- Keeps grinding dust away from a lip seal that faces down, just above a crane's swinging arm.
- Datum: the flat top of the arm, a tube 90 mm wide whose rounded corners leave 75 of it flat. A 70 shaft rises from it, with a weld bead of up to 5 round its foot.
- The fixed collar above is 102 across. Its underside is at 10, and its open mouth, where the seal sits, is 91 across.
- The arm's top may come up to 1.8 higher through tube tolerance. The ring must never be squeezed against the collar.
- It goes over the shaft before the arm is fitted and cannot come off afterwards. It may turn with either side.
- Grease and oil mist; 300 a year.

The ring only has to lie on the arm and cover the collar's mouth, so it needs no fixing: the shaft keeps it in place.

Height is 8, which leaves a gap of 2 under the collar. With the arm 1.8 high, 0.2 still remains. The outside is 97, so it overlaps the 91 mouth by 3 all round and stays within the collar's 102.

The bore is 70.5, loose enough to drop over the shaft by hand. Its lower edge has a 5 mm chamfer that clears the weld bead; without it the ring would ride up on the weld and close the gap.

Acetal stands up to grease and oil and slides on paint without scoring it. At 300 a year a mould would not pay, so it is turned from bar.

The model, in CadQuery:

```python
"""Dust ring."""

import cadquery as cq

SHAFT_D = 70
RING_D, RING_H = 97, 8  # stays clear of the collar on the tallest arm tube
BEAD = 5  # room for the fillet weld round the shaft's foot
SLIP = 0.5  # play of the dust ring on the shaft

bore = SHAFT_D + SLIP
cover = (
    cq.Workplane("XY")
    .circle(RING_D / 2)
    .circle(bore / 2)
    .extrude(RING_H)
    .faces("<Z")
    .edges(cq.selectors.RadiusNthSelector(0))
    .chamfer(BEAD)
)

result = cover
```
